A welding robot's fork rolls on a crossed roller bearing, and this part joins the two. Distances run forward from the front face of the bearing's inner ring, and angles anticlockwise from the right, seen from behind.

- Inner ring: bore 55 mm, outside 84 mm, eight M5 through holes on a 65 mm circle, the first at 22.5°. The outer ring stands still.
- A lip seal of 100 mm bore sits from 1 to 11 mm.
- The housing ends at 13 mm.
- The fork's root bears at 24 mm, in a 138 mm register. Its five M6 screws lie on a 122 mm circle at 22.5°, 90°, 157.5°, 253° and 287°.
- Cables need a 50 mm bore up to 18 mm; ahead of that a 45 mm plastic liner must be centred.
- Peak loads: 53 N m about the axis, 410 N m in bending.
- Keep it light, since the elbow lifts it. 1,500 a year.

Everything here is round and shares one axis, so I turn it from hollow bar, with the bearing's spigot and the seal's track in one chucking. The threads and the light weight point to 7075-T6. A lip would wear bare aluminium, so the part is hard anodised, 40 µm deep.

From the rear it steps up: a 3 mm spigot in the bearing's bore, a 78 mm collar that bears on the inner ring only, the 100 mm seal track, then a 138 mm disc. The disc starts at 14 mm, 1 mm clear of the housing, and is 10 mm thick.

Bending of 410 N m puts about 3 kN on the worst M6 screw, and 10 mm of thread in this alloy holds that easily. The M5 heads are sunk 9 mm, below the joint with the fork.

The bore is 50 mm for the cables and narrows to 45 over the last 6 mm, where it centres the liner.

The part in CadQuery (millimetres):

```python
"""Roll flange. z runs forward, with the front face of the bearing's inner ring at z = 135; the fork's up is -y."""

import math
import cadquery as cq

LEAD = 0.5
SLIP, MILLED_SLIP = 0.03, 0.08  # come off a spigot's diameter: the first in the bearing, the second in the fork
CLEAR = {3: 3.4, 4: 4.5, 5: 5.5, 6: 6.6, 8: 9, 10: 11, 12: 13.5, 16: 18}
SINK_D = {3: 6.5, 4: 8, 5: 10, 6: 11, 8: 15, 10: 18, 12: 20}
CASING_FRONT = 148
ROLLER_BORE, ROLLER_WIDTH, ROLLER_INNER_PCD, ROLLER_Y = 55, 15, 65, 120
R_FLANGE_D, R_FLANGE_Y, R_SEAL_D, FORK_PCD = 138, 159, 100, 122
ROLL_BORE = 50
ROLL_LINER_BODY, ROLL_LINER_D = 153, 45
FORK_BOLTS = (90, 22.5, 157.5)
BAY_BOLTS = (253, 287)


def polar(r, degrees):
    return r * math.cos(math.radians(degrees)), r * math.sin(math.radians(degrees))


FORK_SCREWS = [polar(FORK_PCD / 2, a) for a in FORK_BOLTS]
BAY_SCREWS = [polar(FORK_PCD / 2, a) for a in BAY_BOLTS]
R_FLANGE_SEAT = R_FLANGE_Y - 9

face = ROLLER_Y + ROLLER_WIDTH
start = face - 3
spigot_r = (ROLLER_BORE - SLIP) / 2
shoulder_r = 78 / 2
seal_r = R_SEAL_D / 2
flange_r = (R_FLANGE_D - MILLED_SLIP) / 2
bore_r = ROLL_BORE / 2
liner_r = ROLL_LINER_D / 2

# The turned body as (r, z), with a lead-in on each edge that stands out
profile = [
    (spigot_r - LEAD, start),
    (spigot_r, start + LEAD),
    (spigot_r, face),
    (shoulder_r - LEAD, face),
    (shoulder_r, face + LEAD),
    (shoulder_r, face + 2),
    (seal_r - LEAD, face + 2),
    (seal_r, face + 2 + LEAD),
    (seal_r, CASING_FRONT + 1),
    (flange_r - LEAD, CASING_FRONT + 1),
    (flange_r, CASING_FRONT + 1 + LEAD),
    (flange_r, R_FLANGE_Y - LEAD),
    (flange_r - LEAD, R_FLANGE_Y),
    (liner_r + LEAD, R_FLANGE_Y),
    (liner_r, R_FLANGE_Y - LEAD),
    (liner_r, ROLL_LINER_BODY + LEAD),
    (liner_r + LEAD, ROLL_LINER_BODY),
    (bore_r, ROLL_LINER_BODY),
    (bore_r, start + LEAD),
    (bore_r + LEAD, start),
]
flange = cq.Workplane("XZ").polyline(profile).close().revolve(360, (0, 0, 0), (0, 1, 0))

front = cq.Workplane("XY", origin=(0, 0, R_FLANGE_Y))

# bearing screws
flange = (
    flange.copyWorkplane(front)
    .polarArray(ROLLER_INNER_PCD / 2, 22.5, 360, 8)
    .cboreHole(CLEAR[5], SINK_D[5], R_FLANGE_Y - R_FLANGE_SEAT)
)

# fork screws, M6
flange = (
    flange.copyWorkplane(front)
    .pushPoints([(x, -z) for x, z in FORK_SCREWS + BAY_SCREWS])
    .hole(6)
)

result = flange
```
